When a robot brushes a door frame or a trolley, its corners meet it first. This part protects the corner of an aluminium deck and the lamp housing below.

Datum: centre of the corner's radius and the deck's underside.
- Deck: 5 mm thick, edge 48 mm from the centre, with M4 threads from below at (33, -95) and (-95, 33), x and y outward.
- Lamp housing: outer face 48 mm from the centre, top 3.4 mm below the deck, hollow inside.
- Sensor windows in the housing begin 20 mm below the deck and must stay clear.
- Protect 110 mm or more along each side; the next panels begin at 120.8 mm.
- Stand 8 to 12 mm proud, and not above the deck's top.
- Knocks of 300 N from outside, and objects sliding along the side.

Four to a robot, 4,000 a year.

A knock should end in the deck, not in two small screws. The bumper therefore reaches up round the deck's edge with a 4 mm web that stands about 0.5 mm off it. Once the web meets the aluminium, 300 N over 20 mm of its length is only 4 MPa. In the usual 4.5 mm holes the screws would stop it first: those give 0.25 mm of play, and the web needs 0.4 to 0.6 mm. The holes are therefore 5.5 mm, which gives 0.75 mm, with an M4 washer under each head. The ends of the legs stand at least 0.65 mm off the lamp housing, so that they don't meet it before the web meets the deck.

It is moulded in PC-ABS, as a hollow shell open below with a 4.5 mm outer wall. The outer face is 58 mm from the centre, 10 mm proud. It hangs 14 mm below the deck and stops 6 mm above the sensor windows; its top lies 1 mm under the deck's.

A 3 mm outer wall would be too thin for a knock on its lower rim, about 11.5 mm below its root. 300 N on 20 mm of the rim spreads to about 43 mm at the root, and 3,450 Nmm on a section modulus of 65 mm³ is 53 MPa; PC-ABS yields at about 50 MPa. The wall is therefore 4.5 mm thick, which brings it down to 24 MPa. The same knock bends the flange under the deck's edge, and the lamp housing leaves room for only 3 mm there. With the rim 18 mm below the deck, 5,400 Nmm, spread to about 71 mm, would meet a section modulus of 107 mm³, which is 51 MPa and too much. The rim therefore hangs only 14 mm: 4,200 Nmm, spread to about 63 mm, meets 95 mm³, which is 44 MPa. The hollow's roof slopes up to the outer wall and keeps 3.5 mm round the deck's lower corner, where a groove up to the deck's height would leave less than 3 mm. Above this roof the plastic is up to about 6 mm thick, and needs a longer holding pressure against sink marks.

A 3 mm flange fits the 3.4 mm between deck and housing and takes both M4 x 8 screws from below, with their heads inside the hollow housing. The legs reach almost 120 mm, and their ends slant back toward the body, to lead off an object that slides along the side. The slant runs on to 2 mm from the body, and a 2 mm radius leads on to about 1 mm: if it stopped 3 mm proud, a sharp edge could catch on that square step. A straight slant down to 1 mm would end in a feather edge beside the lamp housing, sharp and hard to fill. The wall behind it is 3 mm thick, and the full 10 mm still covers about 111 mm of each side. The gate is under the rim, out of sight.

The part in CadQuery (millimetres):

```python
"""Bumper. z is the height above the floor: the deck's underside, the brief's datum, lies at z = 295."""

import math
import cadquery as cq

CLEAR = {3: 3.4, 4: 4.5, 5: 5.5, 6: 6.6, 8: 9}  # ISO 273 clearance holes
CORNER_R = 48
BUMPER_Z = 281
DECK_TOP, DECK_T = 300, 5
DECK_Z = DECK_TOP - DECK_T
WALL, FLANGE = 4.5, 3  # outer wall, flange between deck and lamp housing
SEAM = 0.4
DRAFT = 1
SLOPE = math.tan(math.radians(DRAFT))
LEG = 120  # straight length of a corner housing on each side
BUMPER_OUT, BUMPER_R = 10, 6
BUMPER_FIX = [(33, -95), (-95, 33)]


def outline(points):
    """A sketch through (u, v) or (u, v, corner radius)."""
    corners = [p[:2] for p in points]
    sketch = cq.Sketch().polygon([*corners, corners[0]])
    for p in points:
        if len(p) > 2:
            sketch = sketch.vertices(cq.selectors.NearestToPointSelector((p[0], p[1], 0))).fillet(p[2]).reset()
    return sketch


def taper(points, z, far_points, depth):
    far = outline(far_points).moved(cq.Location((0, 0, depth)))
    return cq.Workplane("XY", origin=(0, 0, z)).placeSketch(outline(points), far).loft(ruled=True)


def beside(points, by):
    """The closed line that runs to the left of a closed line through points."""
    moved = []
    for k, p in enumerate(points):
        legs = [(points[k - 1], p), (p, points[(k + 1) % len(points)])]
        normals = [cq.Vector(a[1] - b[1], b[0] - a[0]).normalized() for a, b in legs]
        shift = (normals[0] + normals[1]) * (by / (1 + normals[0].dot(normals[1])))
        moved.append((p[0] + shift.x, p[1] + shift.y, *p[2:]))
    return moved


def round_corner(section, leg):
    """A section (distance from the corner's middle, height) led along one leg, round the corner and along the other."""
    profile = outline(section)
    first = cq.Workplane("XZ").placeSketch(profile).extrude(leg)
    bend = cq.Workplane("XZ").placeSketch(profile).revolve(90, (0, 0, 0), (0, 1, 0))
    second = cq.Workplane("YZ", origin=(-leg, 0, 0)).placeSketch(profile).extrude(leg)
    return first.union(bend).union(second)


def bumper_body():
    out, top = CORNER_R + BUMPER_OUT, DECK_TOP - 1
    part = round_corner([(25.6, BUMPER_Z), (out, BUMPER_Z), (out - 0.4, top, BUMPER_R), (CORNER_R + 0.6, top), (CORNER_R + SEAM, DECK_Z), (26, DECK_Z)], LEG)
    # the ends slant back toward the body, and their radius leads on to about 1 mm from it
    nose = [(70, -LEG + 20), (70, 70), (-LEG + 20, 70), (-LEG + SEAM, CORNER_R + 2, 2), (-LEG + SEAM, -LEG + SEAM), (CORNER_R + 2, -LEG + SEAM, 2)]
    part = part.intersect(taper(nose, BUMPER_Z - 1, beside(nose, 25 * SLOPE), 25))
    # wide for M4, so that the web meets the deck before the screws stop it
    holes = cq.Workplane("XY", origin=(0, 0, BUMPER_Z)).pushPoints(BUMPER_FIX).circle(CLEAR[5] / 2).extrude(30)
    return part.cut(holes)


def bumper_room():
    inner, under = CORNER_R + BUMPER_OUT - WALL, DECK_Z - FLANGE
    # the roof slopes up to the outer wall, and leaves 3.5 mm round the deck's lower corner
    part = round_corner([(20, BUMPER_Z - 1), (inner, BUMPER_Z - 1), (inner - 0.4, DECK_Z, 1), (CORNER_R + 2.5, under), (21, under)], LEG + 10)
    nose = [(70, -LEG + 24), (70, 70), (-LEG + 24, 70), (-LEG - 4, CORNER_R - 7), (-LEG - 4, -LEG - 4), (CORNER_R - 7, -LEG - 4)]
    part = part.intersect(taper(nose, BUMPER_Z - 2, beside(nose, 25 * SLOPE), 25))
    # keeps the end walls off the lamp housing until the web meets the deck
    return part.union(round_corner([(21, BUMPER_Z - 1), (CORNER_R + 0.9, BUMPER_Z - 1), (CORNER_R + 0.65, under), (22, under)], LEG + 5))


body = bumper_body()
room = bumper_room()

result = body.cut(room)
```
